On a bench coil winder, a 4,000 rpm motor drives the spindle 130.3 mm away at about 2,600 rpm by an elastic 5.5 x 3.5 mm vee belt of 40°, 355 mm long, or at about 5,000 rpm by an elastic 4 mm round belt 360 mm long; 2,000 motor pulleys are needed a year. The spindle's pulley has a 46 mm vee rim and a round groove with a 29 mm root. Taking the round belt's plane as zero, the vee belt runs 8.5 mm further out, the 10 mm motor shaft has its flat at zero and ends at 14.3 mm, and the motor's end face lies 6.5 mm inward; belts are changed by hand over this pulley with the motor bolted fast, and the peak torque is 0.7 N m.

The speeds fix the two steps. A vee rim of 31 mm gives about 1.51 to 1 against 46 mm. A round groove with a 37 mm root runs the belt's centre on 41 mm against 33 mm, for about 4,970 rpm. The round belt's path is then 377 mm, and a 360 mm belt stretches 4.7%, which tensions it without moving the motor.

The smaller vee step lies outside, so the round belt passes over it at a change with only about 2% of stretch. The round groove's rim is 44 mm across, only 3.5 mm above the root, so there is little for the belt to climb.

The pulley is turned from 6061 in one chucking for bore and grooves. It starts 4 mm inside the round belt's plane, clear of the motor by 2.5 mm. An M4 set screw goes in through the bottom of the round groove onto the shaft's flat; at 0.7 N m the force at the shaft's surface is 140 N. Its mouth is counterdrilled to spare the belt.

The part in build123d (millimetres):

```python
"""Motor pulley. Its axis is z, pointing away from the motor; the round belt's plane lies at z = 86.5."""

from math import radians, tan
from build123d import *

VEE_X = 95
VEE_W = 5.5
VEE_DEPTH = 4.8
VEE_ANGLE = 40
SLOW_MOTOR_D = 31
ROUND_X = 86.5
ROUND_GROOVE = 5
FAST_MOTOR_D = 44
FAST_MOTOR_ROOT = 37
PULLEY_FROM, PULLEY_STEP, MOTOR_END = 82.5, 90.5, 100
SCREW_MOUTH, MOUTH_DEPTH = 4.2, 1  # the set screw's hole is counterdrilled, so that no thread reaches the round belt
MOTOR_SHAFT = 10


def outline(points, plane=Plane.XZ):
    """A polygon; a third number rounds that corner. On the XZ plane it is the half section (radius, z) of a turned piece."""
    clockwise = sum((b[0] - a[0]) * (b[1] + a[1]) for a, b in zip(points, points[1:] + points[:1])) > 0
    with BuildSketch(plane) as section:
        Polygon(*[point[:2] for point in (points[::-1] if clockwise else points)], align=None)
        for point in points:
            if len(point) == 3:
                fillet(section.vertices().sort_by_distance((*point[:2], 0))[0], point[2])
    return section.sketch


def vee(diameter, depth):
    """Corners of the vee belt's section, or of its groove, on a rim of that diameter."""
    rim, root = diameter / 2, VEE_W / 2 - depth * tan(radians(VEE_ANGLE / 2))
    return [(rim, VEE_X - VEE_W / 2), (rim - depth, VEE_X - root), (rim - depth, VEE_X + root), (rim, VEE_X + VEE_W / 2)]


def round_groove(root):
    with BuildSketch(Plane.XZ) as section:
        with Locations((root / 2 + ROUND_GROOVE, ROUND_X)):
            SlotOverall(2 * ROUND_GROOVE, ROUND_GROOVE)
    return section.sketch


bore, fast, slow = MOTOR_SHAFT / 2, FAST_MOTOR_D / 2, SLOW_MOTOR_D / 2
with BuildPart() as pulley:
    revolve(outline([(bore, PULLEY_FROM + 0.5), (bore + 0.5, PULLEY_FROM), (fast, PULLEY_FROM, 0.5), (fast, PULLEY_STEP, 0.5),
                     *vee(SLOW_MOTOR_D, VEE_DEPTH), (slow, MOTOR_END, 1), (bore + 0.5, MOTOR_END), (bore, MOTOR_END - 0.5)]), Axis.Z)
    revolve(round_groove(FAST_MOTOR_ROOT), Axis.Z, mode=Mode.SUBTRACT)
    with Locations(Location((FAST_MOTOR_ROOT / 2 - MOUTH_DEPTH, 0, ROUND_X), (0, 90, 0))):
        CounterSinkHole(4 / 2, SCREW_MOUTH / 2, FAST_MOTOR_ROOT / 2, counter_sink_angle=118)  # M4

result = pulley.part
```
